The far ends of a three-phase motor's twelve coils meet in one common point, which has no outside connection; each coil brings 8.2 A rated and 21 A at peak. Their 1.25 mm wires stand parallel to the motor's axis at 63 mm radius, 30° apart, and are soldered on. The coils' other twelve wires, which are at phase voltage, stand on the same circle, each 14° from its coil's far end, and mustn't touch the part. On one side lies an insulating washer from 47 to 61 mm radius, on the other a plastic shield with two pegs, up to 2.4 mm thick and 7.6 mm between centres, which straddle the part at one of the wires and so find their angle from it. The axial room is 1 mm, and 4,000 are made a year.

Twelve wires on one circle, with the phase wires between them, call for a closed ring with twelve tabs: the phase wires stand in the gaps, over 4 clear of the ring and 12 clear of the tabs. It is laser-cut from 1 mm copper sheet and tumbled, since 4,000 a year don't need a die of their own.

- **Ring:** 50 to 58 radius, which the washer covers with 3 to spare on each edge. Neighbouring coils belong to different phases and their currents cancel, so the ring carries less than one coil's current: even 8.2 A in 8 mm² would be only 1 A/mm².
- **Tabs:** 5 wide, so one fits between the shield's pegs with 0.2 of play. They end at 65.5 radius.
- **Holes:** 1.45, a loose fit on the wire that solder still fills.

All tabs are alike, so the ring can go on at any of twelve angles.

The model, in OpenSCAD:

```openscad
// Star ring.

$fn = 96;

TEETH = 12;
TOOTH_ANGLE = 15;
WIRE_D = 1.25;
LEAD_R = 63;
LEAD_ANGLE = 7;
BUS_IN = 50;
BUS_OUT = 58;
BUS_T = 1;
TAB_W = 5;
TAB_L = 8;
FILLET_R = 1;

tabs = TEETH;
first = TOOTH_ANGLE + LEAD_ANGLE;
eps = 0.01;

module at_tabs(r) {
    for (i = [0 : tabs - 1])
        rotate(first + i * 360 / tabs)
            translate([r, 0])
                children();
}

module slot(length, width) {
    hull()
        for (x = [-length / 2, length / 2])
            translate([x, 0])
                circle(d = width);
}

module outline() {
    // round the inner corners where the tabs meet the ring
    offset(r = -FILLET_R)
        offset(delta = FILLET_R) {
            circle(BUS_OUT, $fn = 360);
            at_tabs(LEAD_R - TAB_L / 2)
                slot(TAB_L, TAB_W);
        }
}

difference() {
    linear_extrude(BUS_T)
        outline();
    translate([0, 0, -eps])
        linear_extrude(BUS_T + 2 * eps) {
            circle(BUS_IN, $fn = 360);
            at_tabs(LEAD_R)
                circle(WIRE_D / 2 + 0.1);
        }
}
```
